- Job: the moving jaw of a pipe wrench. It bites steel pipe of 27 to 76 mm and rocks 2.5° each way to grip and release.
- Datum: shank axis. X runs from the head down the shank, −Y toward the mouth.
- Passage: 15 mm wide, throat at X 51 when shut. Its front edge at the mouth is at X 2.5, Y −18.
- Nut: 23 mm wide, centred at X 69.5 when shut; right-hand trapezoidal thread 30 × 5, 2.5 deep. Full engagement through 80 mm of opening.
- Fixed jaw: 25 mm wide, 4 mm tooth pitch, leaning toward the mouth; tips from X −4.1, Y −29.7 to X 0.1, Y −69.5.
- Spring guide: wraps the shank, 15.1 mm from the axis at the edges and 7.8 mm at one side.
- Worst load, on 27 mm pipe: 24 kN pull, 35 mm off the axis, with 14 kN toward the mouth.
- Our shop can harden a piece once. Wet sites; 20,000 a year.

The 24 kN pull acts off the axis, so the neck bends, and the inside corner decides the steel. I take 42CrMo4, forged as an L and delivered quenched and tempered to 38–41 HRC, with a yield of about 1,050 MPa. The corner is estimated at 940 MPa. Its 9 mm radius clears the passage's edge by about 0.8 mm.

That leaves our one hardening for the teeth: induction, to 56 HRC. Twelve teeth at 4 mm pitch lean toward the shank, against the fixed jaw's, so both rows bite together.

The shank is 14 mm thick, which leaves 0.5 mm each side in the passage. Only its narrow edges are threaded, from X 34.5 on. It ends at X 176.5, and its rounded end begins just beyond where the nut's far face stands at 80 mm of opening. A 3 mm deep recess in each flat saves about 90 g near the neutral axis. The flats are ground, the rest blackened.

The part in CadQuery (millimetres):

```python
"""Hook jaw."""

from math import copysign, cos, radians, sin, tan
import cadquery as cq


def both_sides(corners):
    """Corners (x, y, radius) out along -Y and back along +Y."""
    return [(x, -y, r) for x, y, r in corners] + corners[::-1]


THREAD_D, PITCH, THREAD_DEPTH, THREAD_ANGLE, THREAD_ROOT = 30, 5, 2.5, 30, 2
JAW_T, TOOTH_PITCH, TOOTH_SLOPE, ROOT_R = 25, 4, 30, 0.5
FORGE_DRAFT, STOCK, GRIND = 7, 1, 0.4  # stock to cut and to grind
NUT_X = 69.5
NUT_D = 38
SHANK_T, SHANK_END = 14, 176.5
NECK_T, NECK_Y, NECK_X, WIDE_X = 13.8, -14.7, 12, 28  # the neck is forged just under the flats and the turned edges, which run out on it without a step
FLAT_START, THREAD_START, THREAD_TURNS = 1, NUT_X - 7 * PITCH, 28
RECESS_START, RECESS_END, RECESS_W, RECESS_DEPTH = 20, 170, 14, 3
NECK_R = 9  # in the inside corner, as large as clears the housing when the jaws are shut
HOOK_TOOTH_X, HOOK_TOOTH_Y, HOOK_TEETH = -3, -74.4, 12
HOOK_BACK = [(-31, 9.5, 32), (-31.5, -52, 40), (-4, -77, 6), (0, NECK_Y, NECK_R), (NECK_X, NECK_Y, 20)]
CHEEK = [(0, -31, -56, 38, -12.5, 0), (2.5, -30.3, -56.3, 37, -12.2, -0.5), (5, -28, -57.5, 35, -11.8, -2.5),
         (8.5, -20, -64, 24, -11, -8), (JAW_T / 2 + GRIND, -13, -70, 7, -10, -11)]
HOOK_TIP_Y, CHEEK_R = -75.5, 5


def outline(corners, z=0):
    """A closed wire through corners (x, y, radius), at height z."""
    face = cq.Face.makeFromWires(cq.Wire.makePolygon([cq.Vector(x, y, 0) for x, y, r in corners], close=True))
    for x, y, r in corners:
        if r:
            corner = min(face.Vertices(), key=lambda v: (v.Center() - cq.Vector(x, y, 0)).Length)
            face = face.fillet2D(r, [corner])
    return face.outerWire().moved(cq.Location(cq.Vector(0, 0, z)))


def inset(corners, distance):
    """Counterclockwise corners moved in by a distance, their arcs kept concentric."""
    points = [cq.Vector(x, y, 0) for x, y, r in corners]
    moved = []
    for i, (x, y, r) in enumerate(corners):
        before = (points[i] - points[i - 1]).normalized()
        after = (points[(i + 1) % len(points)] - points[i]).normalized()
        turn = before.cross(after).z
        p = points[i] + (after - before) * (distance / turn)
        moved.append((p.x, p.y, r - copysign(distance, turn)))
    return moved


def prism(corners, height):
    """The outline through the corners, extruded both ways from XY."""
    return cq.Workplane(obj=outline(corners)).toPending().extrude(height, both=True)


def tooth_line(x, y, count, way):
    """Roots and tips of square-cornered teeth that look along way * X and lean along way * Y; the first tip is at x, y."""
    slope = radians(TOOTH_SLOPE)
    depth, run = TOOTH_PITCH * sin(slope) * cos(slope), TOOTH_PITCH * cos(slope) ** 2
    return [c for i in range(count + 1) for c in ((x - way * depth, y + way * (i * TOOTH_PITCH - run), ROOT_R), (x, y + way * i * TOOTH_PITCH, 0))]


def tooth_gaps(x, y, count, way):
    """Corners of what is cut away in front of a row of teeth; its end flanks run out."""
    line, slope, out = tooth_line(x, y, count, way)[:-1], radians(TOOTH_SLOPE), way * 3 * TOOTH_PITCH
    first, last = line[0], line[-1]
    return [(first[0] + out * cos(slope), first[1] - out * sin(slope), 0), *line, (last[0] + out * sin(slope), last[1] + out * cos(slope), 0)]


def thread_groove(root_r, mouth_r):
    """One turn of the thread's groove about X, starting on +Z."""
    flare = THREAD_ROOT / 2 + abs(mouth_r - root_r) * tan(radians(THREAD_ANGLE / 2))
    groove = (
        cq.Workplane("XZ")
        .polyline([(root_r, -THREAD_ROOT / 2), (mouth_r, -flare), (mouth_r, flare), (root_r, THREAD_ROOT / 2)])
        .close()
        .sweep(cq.Wire.makeHelix(PITCH, PITCH, root_r), isFrenet=True)
    )
    return groove.val().moved(cq.Location(cq.Plane(origin=(0, 0, 0), xDir=(0, 0, 1), normal=(1, 0, 0))))


def hook_half():
    """The hook jaw as forged, above the parting."""
    wide, top = THREAD_D / 2 + STOCK, SHANK_T / 2 + GRIND
    shank = [(WIDE_X, wide, 20), (SHANK_END, wide, wide - 0.5)]
    corners = both_sides(shank) + HOOK_BACK
    drafted = inset(corners, top * tan(radians(FORGE_DRAFT)))
    hook = cq.Workplane(obj=cq.Solid.makeLoft([outline(corners), outline(drafted, top)], True))
    ramp = [(-SHANK_END, NECK_T / 2, 0), (NECK_X, NECK_T / 2, 20), (RECESS_START, top, 20), (SHANK_END, top, 0), (0, JAW_T, 0)]
    hook = hook.cut(prism(ramp, SHANK_END).rotate((0, 0, 0), (1, 0, 0), 90))  # the sides ramp down to the neck
    hook = hook.edges(">Z").edges(">Y").fillet(4)  # runs on all round
    recess_x = (RECESS_START + RECESS_END) / 2
    recess = (
        cq.Workplane("XY", origin=(recess_x, 0, top))
        .slot2D(RECESS_END - RECESS_START, RECESS_W)
        .extrude(-RECESS_DEPTH - GRIND, taper=2 * FORGE_DRAFT)
    )
    hook = hook.cut(recess)
    floor = cq.selectors.NearestToPointSelector((recess_x, 0, top - RECESS_DEPTH - GRIND))
    hook = hook.faces(floor).edges().fillet(2)
    sections = []
    for z, back, knee, knee_r, nose, shoulder in CHEEK:
        lean = z * tan(radians(FORGE_DRAFT))
        tip, back_r = HOOK_TIP_Y + lean, -back - lean - CHEEK_R - 1
        sections.append(outline([(-lean, tip, 1.5), (-lean, shoulder, CHEEK_R), (back, shoulder, back_r), (back, knee, knee_r), (nose, tip, 3)], z))
    return hook.union(cq.Workplane(obj=cq.Solid.makeLoft(sections)))


half = hook_half()
hook = half.union(half.mirror("XY"))
for side in (1, -1):  # ground flats on cheeks and shank
    hook = hook.cut(cq.Workplane("XY", origin=(0, 0, side * (JAW_T / 2 + 1))).box(SHANK_END, SHANK_END, 2))
    hook = hook.cut(cq.Workplane("XY", origin=(FLAT_START + SHANK_END / 2, 0, side * (SHANK_T / 2 + 1))).box(SHANK_END, NUT_D, 2))
hook = hook.cut(prism(tooth_gaps(HOOK_TOOTH_X, HOOK_TOOTH_Y, HOOK_TEETH, 1), JAW_T))
# the shank's edges are turned, then threaded
hook = hook.cut(cq.Workplane("YZ", origin=(NECK_X, 0, 0)).circle(NUT_D / 2).circle(THREAD_D / 2).extrude(SHANK_END))
groove = thread_groove(THREAD_D / 2 - THREAD_DEPTH, THREAD_D / 2 + 0.5)
thread = (
    cq.Workplane("XY")
    .pushPoints([(THREAD_START + i * PITCH, 0) for i in range(THREAD_TURNS)])
    .eachpoint(lambda loc: groove.moved(loc))
)
hook = hook.cut(thread)

result = hook
```
